When a harvester head feeds a stem, its rear unit tries to swing forward under its hinge, and the front body must stop it. Four plates, in two pairs, carry the hinge and take this thrust; that makes 160 a year. From the hinge axis, rearward and up, the body's rear plate has its face at -95 mm. A 44 mm boss on the axis is welded into each pair. The rear unit's stop face comes to -22 mm when lowered, from 89 to 59 mm below the axis, and presses on each plate with up to 26 kN. Stems slide past 89 mm below the axis, so nothing may hang lower. One plate also holds an M12 x 1 switch at (-18, -42).

The thrust needs a straight path from the stop face to the body, so each plate has a heel: a vertical edge 30 mm high that meets the stop over its whole height. At 8 mm thick it carries 26 kN / (8 x 30) = 108 MPa, which S355 bears. The heel stands 0.1 mm short of the stop's nominal place, so the two meet as the unit comes down.

The plate spreads from there to the body. Its weld edge runs from 81 mm below the axis to 76 mm above, 157 mm in all, to resist the couple between hinge and heel.

Round the boss the outline has a 34 mm radius, which leaves a ring of about 12 mm outside the 44.3 mm hole. The 0.3 mm of play lets the boss be lined up before welding.

Laser cutting suits a flat plate of this shape. All four get the switch's thread, so there is one drawing and no wrong place to fit them.

The model, in CadQuery:

```python
"""Hinge lug. Its heel meets the rear unit's stop face, and takes the feed force.
y runs rearward and z up, from an origin 70 ahead of the hinge axis and 160 above it."""

import math
import cadquery as cq

SLIP = 0.3  # a cut hole is this much larger than what is welded into it
BOSS_D = 44
EAR_T = 8
BACK_Y = -40
NOSE_T = 15
BELLY_Z = -249
KEEL_T = 8
HINGE = (70, -160)
HINGE_STOP = 22
FOLD_SENSOR = (52, -202)
EYE_R = 34


def tangent_point(point, centre, radius, side):
    """Where a line from a point touches a circle; side 1 is counterclockwise of the point, -1 clockwise."""
    dy, dz = point[0] - centre[0], point[1] - centre[1]
    angle = math.atan2(dz, dy) + side * math.acos(radius / math.hypot(dy, dz))
    return (centre[0] + radius * math.cos(angle), centre[1] + radius * math.sin(angle))


back, stop = BACK_Y + NOSE_T, HINGE[0] - HINGE_STOP - 0.1
heel_top = (stop, BELLY_Z + 30)
back_top = (back, -84)

lug = (
    cq.Workplane("YZ")
    .moveTo(back, BELLY_Z + KEEL_T)
    .lineTo(stop, BELLY_Z)
    .lineTo(*heel_top)
    .lineTo(*tangent_point(heel_top, HINGE, EYE_R, 1))
    .threePointArc((HINGE[0] + EYE_R, HINGE[1]), tangent_point(back_top, HINGE, EYE_R, -1))
    .lineTo(*back_top)
    .close()
    .pushPoints([HINGE])
    .circle((BOSS_D + SLIP) / 2)
    .pushPoints([FOLD_SENSOR])
    .circle(12 / 2)
    .extrude(EAR_T)
)

result = lug
```
